We need the piece that hangs a gear reducer and servo (17 kg together) behind a machine beam. Datum: the vertical output axis and the reducer's top face.

The reducer has an 80 mm spigot, 4 high, and four M10 threads on a 100 circle at 45°. A 50 mm pinion hub turns from 5 above the datum. The teeth, 164 across, start at 23.

With a shim on it, the beam's vertical face is 59 in front of the axis. On a line 10 above the datum it has M10 threads at x ±83 and ±113, and 8 mm dowels at ±98. The screws go in from behind.

The mesh lies 80 in front of the axis and 35 up. It gives 1,600 N sideways and 580 N pushing away from the beam. A sheet guard needs two M5 threads, 80 apart, on a face behind the teeth. Oily air; 30 a year.

The reducer must stay square to the beam under a reversing load, so I mill a T-shaped plate from 6061 and anodise it. It is 20 thick, which leaves 3 under the teeth.

A recess 80 wide and 5 deep centres the spigot from below. The 56 bore clears the turning hub by 3 all round. The reducer's screws are sunk from above, out of the pinion's way.

The ears are 250 wide and 24 deep. Two dowels take the sideways thrust: 800 N on 50 mm² is 16 MPa. Weight and tooth push tilt the plate off the beam with about 25 N m. Over half the ear's height that is 2.5 kN, plus 0.6 kN direct, shared by four M10 screws.

The inner corners have a radius of 8.5, which ends 1.5 short of the nearest screw heads. The nose runs back to 90, so a guard on its rear face clears the 82 tooth radius by 8.

CAD program (CadQuery, mm):

```python
"""Drive mount."""

import math
import cadquery as cq


def on_circle(d, start=45):
    return [(d / 2 * math.cos(math.radians(start + a)), d / 2 * math.sin(math.radians(start + a))) for a in range(0, 360, 90)]


PITCH = {4: 0.7, 5: 0.8, 6: 1, 8: 1.25, 10: 1.5, 12: 1.75, 16: 2}
CLEARANCE = {4: 4.5, 5: 5.5, 6: 6.6, 8: 9, 10: 11, 12: 13.5, 16: 17.5}
COUNTERBORE = {6: (11, 7), 8: (15, 8), 10: (18, 11), 12: (20, 12.5)}
LEAD_IN = 0.5
DOWEL_D = 8
MOUNT_W, MOUNT_T, MOUNT_EAR, MOUNT_NOSE_W, MOUNT_FRONT, MOUNT_REAR, MOUNT_R = 250, 20, 24, 130, 59, 90, 8.5
MOUNT_BORE = 56
MOUNT_PILOT = 5
REDUCER_SPIGOT = 80
REDUCER_BOLTS = on_circle(100)
MOUNT_BOLT_X, MOUNT_DOWEL_X = (-113, -83, 83, 113), (-98, 98)
COVER_BOLT_X = (-40, 40)


def tap_blind(part, places, size, depth):
    """A blind thread, with its tap drill three pitches deeper."""
    core, deep = round(size - PITCH[size], 1), depth + 3 * PITCH[size]
    thread = (
        cq.Workplane("XY")
        .polyline([
            (0, 0),
            (size / 2, 0),
            (size / 2, -depth),
            (core / 2, -depth),
            (core / 2, -deep),
            (0, -deep - 0.3 * core),
        ])
        .close()
        .revolve(360, (0, 0), (0, 1))
    )
    for place in places:
        part = part.cut(thread.translate(place))
    return part


def seat(part, face, d, depth):
    """A fitted bore with a lead-in."""
    return (
        part.faces(face).workplane(origin=(0, 0, 0)).hole(d, depth)
        .faces(face).edges(cq.selectors.RadiusNthSelector(-1)).chamfer(LEAD_IN)
    )


ear_y = MOUNT_EAR - MOUNT_FRONT
half = [(MOUNT_W / 2, -MOUNT_FRONT), (MOUNT_W / 2, ear_y), (MOUNT_NOSE_W / 2, ear_y), (MOUNT_NOSE_W / 2, MOUNT_REAR)]
mount = (
    cq.Workplane("XY")
    .polyline(half + [(-x, y) for x, y in half[::-1]])
    .close()
    .extrude(MOUNT_T)
    .edges("|Z")
    .filter(lambda e: abs(e.Center().x) < MOUNT_W / 2 - 1)
    .fillet(MOUNT_R)
)
mount = seat(mount, "<Z", REDUCER_SPIGOT, MOUNT_PILOT)
mount = (
    mount.faces(">Z").workplane(origin=(0, 0, 0))
    .hole(MOUNT_BORE)
    .faces(">Z").workplane(origin=(0, 0, 0))
    .pushPoints(REDUCER_BOLTS)
    .cboreHole(CLEARANCE[10], *COUNTERBORE[10])
)
mount = (
    mount.faces("<Y").workplane(origin=(0, 0, MOUNT_T / 2))
    .pushPoints([(x, 0) for x in MOUNT_BOLT_X])
    .hole(CLEARANCE[10], MOUNT_EAR)
    .faces("<Y").workplane(origin=(0, 0, MOUNT_T / 2))
    .pushPoints([(x, 0) for x in MOUNT_DOWEL_X])
    .hole(DOWEL_D, MOUNT_EAR)
)
mount = tap_blind(mount, [(x, MOUNT_REAR, MOUNT_T / 2) for x in COVER_BOLT_X], 5, 12)

result = mount
```
